Draw the left half of a weatherproof hood for the camera on top of a robot's mast. The right half will follow yours and meets it on the mast's centre plane.

Datum: mast axis, 58 mm below its top end.
- The mast is a 30 mm square tube with an 8.5 mm hole in each side at 30 mm. The hood must not slip or turn on it.
- The camera body is 29 × 29 × 42 mm. The centre of its lower end is 45 mm forward and 78 mm up. It looks down, tilted 17° forward from the mast. Its lens, 32 mm across, reaches 34 mm further. Its cable, 4.5 mm thick, comes up inside the mast and enters the top of the body.
- It hangs from an arm 20 mm wide and 8 mm thick, which comes off the mast's top.
- A clear disc, 69 × 2 mm, lies square to the view, its upper face 42 mm below the body.

Sun, rain and vibration. The camera must be reachable for service. 12 a year.

The form has to wrap a tilted camera and a square tube in one skin, with seats inside. At 12 a year that is a job for sintered PA12, painted against the sun.

The camera's room is an egg with 3 mm walls and about 90 mm across, set on the camera's own axis. It flows into a 42 mm square socket round the mast. The socket's left wall lies flush against the tube, so this half sets the position. An 8 mm peg enters the mast's side hole and stops the hood slipping or turning.

A groove 70 mm across and 2.5 mm high holds the window, which is trapped when the halves close. The opening below it is 64 mm. Round the camera's arm I leave 3.5 mm, so the hood never presses on it.

Four bores of 5 mm in the joint face take M4 inserts. The right half can then be unscrewed for service as often as needed. Non-setting sealant closes the seam.

The upper lug behind the mast sits on the hood's sloping back. Its bore stands 17 mm behind the mast's axis, which gives the lug a root 12 mm wide. At 21 mm it would barely touch the hood: the root would be only 2 mm wide, too little to bear the tightening of its screw. The right half's designer must put the matching lug and its bore at 17 mm too.

CAD program (build123d, mm):

```python
"""Left hood."""

from build123d import *

STANDING = (Align.CENTER, Align.CENTER, Align.MIN)
CLEAR = {3: 3.4, 4: 4.5, 5: 5.5, 6: 6.6, 8: 9, 10: 11}  # ISO 273 clearance holes
MAST = 30
MAST_WALL = 2
MAST_L = 918
HOOD_Z, HOOD_WALL, HOOD_TILT, HOOD_MOUTH, SOCKET, PEG_D, PEG_Z = 860, 3, 17, (0, -60, 30), 42, 8, 30
HOOD_PROFILE = [(37, 0), (45, 35), (45, 70), (36, 115), (20, 145), (0, 154)]  # radius, height
HOOD_LUGS, HOOD_BOSSES, HOOD_SEAT = [(26, 16), (17, 108)], [(-30, 30), (-8, 122)], 6
HOOD_PLAY, PAD_D, PAD_T, PAD_SQUEEZE, PAD_Z = 0.5, 10, 3, 0.6, (11, 47)
CAMERA, CAMERA_L, CAMERA_Z, PANE_D, PANE_T, PANE_Z = 29, 42, 50, 69, 2, 6
MOUNT_W = 20
MOUNT_T = 8
MOUNT_FOOT = 20
MOUNT_ROOM = 3.5


def outline(points, plane=Plane.XY):
    """A closed sketch through (x, y) or (x, y, corner radius)."""
    area = sum(a[0] * b[1] - a[1] * b[0] for a, b in zip(points, points[1:] + points[:1]))
    with BuildSketch(plane) as sketch:
        Polygon(*[p[:2] for p in (points if area > 0 else points[::-1])], align=None)
        for x, y, radius in (p for p in points if len(p) == 3):
            fillet(sketch.vertices().sort_by_distance((x, y, 0))[0], radius)
    return sketch.sketch


def rod(diameter, z0, z1, mode=Mode.ADD, at=((0, 0),), plane=Plane.XY):
    with Locations(*[plane.location * Pos(x, y, z0) for x, y in at]):
        Cylinder(diameter / 2, z1 - z0, align=STANDING, mode=mode)


EGG = Pos(HOOD_MOUTH) * Rot(-HOOD_TILT, 0, 0)  # the camera looks down its -z


def on_egg(y, z):
    return tuple((EGG * Pos(0, y, z)).position)[1:]


HOOD_SCREWS = HOOD_LUGS + [on_egg(y, z) for y, z in HOOD_BOSSES]
HOOD_PADS = [Pos(MAST / 2 + PAD_T - PAD_SQUEEZE, 0, z) * Rot(0, 90, 0) for z in PAD_Z]


def mount_outline():
    seat, back, top, face, end = CAMERA / 2, CAMERA / 2 + MOUNT_T, CAMERA_Z + CAMERA_L, -MAST / 2, MAST_L - HOOD_Z
    return [(face, end - MOUNT_FOOT), (face, end), (*on_egg(back, CAMERA_Z + 6), 8), (*on_egg(back, top), 2), on_egg(seat, top), on_egg(seat, CAMERA_Z),
            (face - 3 * MAST_WALL, end - MOUNT_FOOT, 2)]


def egg_form(inset):
    height = HOOD_PROFILE[-1][1]
    points = [(max(r - inset, 0), z * (height - inset) / height) for r, z in HOOD_PROFILE]
    with BuildPart() as egg:
        with BuildSketch(Plane(EGG * Plane.YZ.location)):
            with BuildLine():
                Spline(points, tangents=((0.35, 1), (-1, 0)))
                Polyline(points[-1], (0, 0), points[0])
            make_face()
        revolve(axis=Axis(HOOD_MOUTH, Plane(EGG).z_dir))
    return egg.part


side = -1

with BuildPart() as room:
    add(egg_form(HOOD_WALL))
    with Locations(EGG):
        Box(100, 100, 11, align=STANDING, mode=Mode.SUBTRACT)  # window seat
    Box(SOCKET + 4, SOCKET - 2, MAST_L - HOOD_Z + 4, align=STANDING, mode=Mode.SUBTRACT)
    rod(13, -50, 50, Mode.SUBTRACT, HOOD_SCREWS[2:], Plane.YZ)
with BuildPart() as hood:
    for z, y, width, depth in ((0, 0, SOCKET, SOCKET), (70, 0, SOCKET, SOCKET), (140, -5, 20, 28)):
        with BuildSketch(Plane((0, y, z))):
            RectangleRounded(width, depth, 8)
    loft(ruled=True)
    add(egg_form(0))
    rod(13, -8, HOOD_SEAT, at=HOOD_LUGS, plane=Plane.YZ)
    add(room.part, mode=Mode.SUBTRACT)
    with Locations((HOOD_PLAY / 2, 0, 0)):
        Box(MAST + HOOD_PLAY, MAST + HOOD_PLAY, MAST_L - HOOD_Z, align=STANDING, mode=Mode.SUBTRACT)
    for pad in HOOD_PADS:
        rod(PAD_D + 1, -PAD_T, 0, Mode.SUBTRACT, plane=Plane(pad))
    with Locations((0, -3, 0)):
        Box(16, 20, 110, align=STANDING, mode=Mode.SUBTRACT)  # cable way
    with BuildSketch(Plane.YZ) as round_mount:
        offset(outline(mount_outline()), MOUNT_ROOM)
    extrude(round_mount.sketch, MOUNT_W / 2 + MOUNT_ROOM, both=True, mode=Mode.SUBTRACT)
    rod(PANE_D - 5, 0, 12, Mode.SUBTRACT, plane=Plane(EGG))
    rod(PANE_D + 1, PANE_Z, PANE_Z + PANE_T + HOOD_PLAY, Mode.SUBTRACT, plane=Plane(EGG))
    split(bisect_by=Plane.YZ, keep=Keep.TOP if side > 0 else Keep.BOTTOM)
    rod(PEG_D, *sorted((side * (MAST / 2 - MAST_WALL), side * (MAST / 2 + 1))), at=[(0, PEG_Z)], plane=Plane.YZ)
    if side > 0:
        rod(CLEAR[4], 0, HOOD_SEAT, Mode.SUBTRACT, HOOD_SCREWS, Plane.YZ)
        rod(8, HOOD_SEAT, 50, Mode.SUBTRACT, HOOD_SCREWS, Plane.YZ)
    else:
        rod(5, -8, 0, Mode.SUBTRACT, HOOD_SCREWS, Plane.YZ)  # M4 inserts

result = hood.part
```
